- This member closes the top of a steel cable cabinet's door opening and ties its two door posts together.
- Datum: front face, top edge and centre line of the cabinet. "Right" is as seen from outside.
- Posts: 1,240 mm apart; the header is fixed between them.
- Roof: lies on top, held by three M6 screws through the front face, 17 mm down, at the centre and 500 mm to each side.
- Doors: 20 mm deep, top edge 118 mm down, 4 mm gap. They need a stop 20 mm behind the front face that overlaps them by 20 mm and takes their foam seal.
- Latch rod: 22 wide, 8 thick, rising 185 mm to the right, its front face 33 mm back. It pulls forward with up to 780 N.
- Partition bracket: fixed underneath, 35 to 75 mm back and 78 to 108 mm to the right.
- Outdoors; 300 a year.

One folded strip can be fascia, door stop and latch keeper. I use 2 mm DC01, laser-cut flat with its holes, folded four times and painted.

From the top, a 40 mm flange carries the roof. The face runs down to 4 mm above the doors, steps back 20 mm, drops behind them as the seal's landing, and turns inward again. That last flange reaches 85 mm back, which covers the partition bracket with 10 mm to spare.

The latch slot is 11 × 34 mm. It leaves 0.3 mm in front of the rod, so the door can't rattle forward, and 6 mm at each side for door alignment.

The steps also give stiffness. With 780 N at the slot, bending is about 220 N m. On a section modulus of some 4,100 mm³ there, that is 54 MPa.

CAD program (build123d, mm):

```python
"""Header."""

from build123d import *

XP = (1, 0, 0)
UP = (0, 0, 1)
DOWN = (0, 0, -1)
CLEAR = {5: 5.5, 6: 6.6, 8: 9, 10: 11, 12: 13.5, 16: 17}
SHEET_T = 2
CAB_D, CAB_W = 590, 1320
ROOF_Z = 1730
CAB_H = ROOF_Z - SHEET_T
JAMB_W = 40
OPENING_W = CAB_W - 2 * JAMB_W
ROOF_BOLT_YS = (-500, 0, 500)
ROOF_BOLT_DOWN = 17
DOOR_Z1 = 1610
DOOR_D = 20
DOOR_GAP = 4
DOOR_LAP = 20
TRACK_D = 85
HEAVY_LINK_T = 5
LINK_PLAY = 0.3
LOCK_Y = -185
CAM_X = -562
ROD_X = CAM_X + HEAVY_LINK_T
ROD_SLOT = (11, 34)


def outline(corners, plane=Plane.XY):
    """A polygon of (u, v) or (u, v, corner radius)."""
    points = [c[:2] for c in corners]
    if sum(a[0] * b[1] - a[1] * b[0] for a, b in zip(points, points[1:] + points[:1])) < 0:
        points.reverse()
    with BuildSketch(plane) as sketch:
        Polygon(*points, align=None)
        for corner in corners:
            if len(corner) > 2 and corner[2]:
                fillet(sketch.vertices().sort_by_distance((*corner[:2], 0))[0], corner[2])
    return sketch.sketch


def folded(path, t, plane=Plane.XY, r=None):
    """The section of a sheet along its middle line, bent square at each point; the inside radius is r, or one thickness."""
    r = r or t
    points = [Vector(p) for p in path]
    lefts = [Vector(a.Y - b.Y, b.X - a.X).normalized() for a, b in zip(points, points[1:])]
    faces = {1: [], -1: []}
    for point, before, after in zip(points, lefts[:1] + lefts, lefts + lefts[-1:]):
        turn = before.cross(after).Z
        for side, corners in faces.items():
            corner = point + (before + after) * (side * t / 2 / (1 + before.dot(after)))
            corners.append((corner.X, corner.Y, 0 if abs(turn) < 0.01 else r if turn * side > 0 else r + t))
    return outline(faces[1] + faces[-1][::-1], plane)


def aim(point, way=UP, turn=0):
    """A piece's place with its z along way; where way is level, its y points up."""
    across = XP if way in (UP, DOWN) else Vector(UP).cross(Vector(way))
    return Plane(point, x_dir=across, z_dir=way).location * Rot(Z=turn)


def in_tank(spot, x, turn=0):
    """At depth x behind a spot (y, z) of the front face, z pointing into the cabinet."""
    return aim((x, *spot), XP, turn)


def door_rail(edge, way):
    """Sill or header, from its outer edge at z = 0 to the doors' edge: face, rebate, and the track that takes the latch rod."""
    m = SHEET_T / 2
    face, track = edge - DOOR_GAP - m, edge + DOOR_LAP - m
    path = [(JAMB_W, m), (m, m), (m, face), (DOOR_D + m, face), (DOOR_D + m, track), (TRACK_D, track)]
    with BuildPart() as rail:
        extrude(folded([(x, way * z) for x, z in path], SHEET_T, Plane.XZ), OPENING_W / 2, both=True)
        with Locations((CAB_D + ROD_X - LINK_PLAY + ROD_SLOT[0] / 2, LOCK_Y, way * track)):
            Box(*ROD_SLOT, SHEET_T, mode=Mode.SUBTRACT)
    return rail.part


rail = door_rail(CAB_H - DOOR_Z1, -1)
with BuildPart() as header:
    add(rail)
    with Locations(*[in_tank((y, -ROOF_BOLT_DOWN), 0) for y in ROOF_BOLT_YS]):
        Hole(CLEAR[6] / 2)

result = header.part
```
